The last compound gear before a robot joint's output must pass on enough force for 1.19 N m at the output wheel when the motor stalls. It turns on a fixed 2 mm pin, resting on the gear below at height 0, under a thrust face at 6.3 mm. The output wheel (41 teeth, module 0.4, shift −0.4) is 10.4 mm away, from 0.1 to 3.6, with a 7 mm shaft above it; the driving pinion (10 teeth, module 0.3, shift +0.4) is 7.5 mm away, from 3.6 to 6.2. Grease is put in once, and the yearly need is 800,000.

Its pinion has 2 × 10.4 / 0.4 − 41 = 11 teeth, and its wheel 2 × 7.5 / 0.3 − 10 = 40.

The output wheel's pitch radius is 8.2 mm, so the pinion pushes with 1,190 / 8.2 = 145 N. On 3.5 mm of shared face, with a form factor of 0.3, that bends the teeth with about 350 MPa. I use 42CrMo4, metal injection moulded and hardened, with the bore reamed to 2.03.

The wheel sits on top, level with its driver. The pinion is 4.1 mm long, 0.6 more than its mate's face, and this lifts the wheel clear of the output wheel that it overlaps. Its tips pass the output shaft with 0.7 mm to spare. Pinion and wheel join directly, with no neck between them. The gear is 6.1 long, which leaves 0.2 of end play.

The model, in CadQuery:

```python
"""Third gear. The brief's height 0 is z = 8.1 here; the gear is drawn 0.1 above it, midway in its end play."""

import math
import cadquery as cq

STAGES = [(0.25, 9, 51), (0.25, 13, 47), (0.3, 10, 40), (0.4, 11, 41)]  # module, pinion, wheel; motor first
SHIFT = 0.4  # in modules; the pinions take it and the wheels give it
BACKLASH, DEDENDUM = 0.2, 1.3  # in modules, for teeth left as moulded and hardened, in moulded seats; the backlash comes off the wheels
PINION_Z = [(3.5, 5.7), (5.7, 8.1), (11.7, 14.3), (8.2, 12.3)]
WHEEL_Z = [(4.6, 5.7), (6.3, 7.6), (12.3, 14.3), (8.2, 11.7)]  # with all end play taken up, 0.3 stays between gears that overlap
MAIN_PIN = 2  # diameter
BORE_PLAY, BORE_LEAD_IN = 0.03, 0.15
MAIN_BORE = MAIN_PIN + BORE_PLAY


def turned(profile):
    """Revolves a profile of (radius, z) corners about z."""
    return cq.Workplane("XZ").polyline(profile).close().revolve(360, (0, 0, 0), (0, 1, 0))


def polar(radius, degrees):
    return radius * math.cos(math.radians(degrees)), radius * math.sin(math.radians(degrees))


def teeth(module, count, shift, thinned, z0, z1):
    """An involute spur gear of 20 degrees, with a tooth on +x."""
    pressure = math.radians(20)
    pitch = module * count / 2
    base, root, tip = pitch * math.cos(pressure), pitch + module * (shift - DEDENDUM), pitch + module * (shift + 1)

    def half_tooth(r):
        roll = math.acos(min(base / r, 1))
        return math.degrees((math.pi / 2 + 2 * shift * math.tan(pressure) - thinned) / count + math.tan(pressure) - pressure - math.tan(roll) + roll)

    def flank(r, way, k):
        return polar(r, k * 360 / count + way * half_tooth(r))

    foot = max(base, root)
    middle = (foot + tip) / 2
    outline = cq.Workplane("XY", origin=(0, 0, z0)).moveTo(*flank(root, -1, 0))
    for k in range(count):
        if k > 0:
            outline = outline.lineTo(*flank(root, -1, k))
        if root < base:
            outline = outline.lineTo(*flank(base, -1, k))
        outline = (
            outline.threePointArc(flank(middle, -1, k), flank(tip, -1, k))
            .lineTo(*flank(tip, 1, k))
            .threePointArc(flank(middle, 1, k), flank(foot, 1, k))
        )
        if root < base:
            outline = outline.lineTo(*flank(root, 1, k))
    return outline.close().extrude(z1 - z0)


def pinion(stage):
    return teeth(STAGES[stage][0], STAGES[stage][1], SHIFT, 0, *PINION_Z[stage])


def wheel(stage):
    return teeth(STAGES[stage][0], STAGES[stage][2], -SHIFT, BACKLASH, *WHEEL_Z[stage])


def gear_bore(stage, d, finished):
    """A compound gear's bore is moulded small, between its two lead-ins, and reamed; it is too small to grind."""
    ends = (*WHEEL_Z[stage], *PINION_Z[stage + 1])
    low, high, r, mouth = min(ends), max(ends), d / 2 if finished else d / 2 - 0.15, d / 2 + BORE_LEAD_IN
    return turned([(0, low), (mouth, low), (r, low + mouth - r), (r, high - mouth + r), (mouth, high), (0, high)])


finished = True

result = wheel(2).union(pinion(3)).cut(gear_bore(2, MAIN_BORE, finished))
```
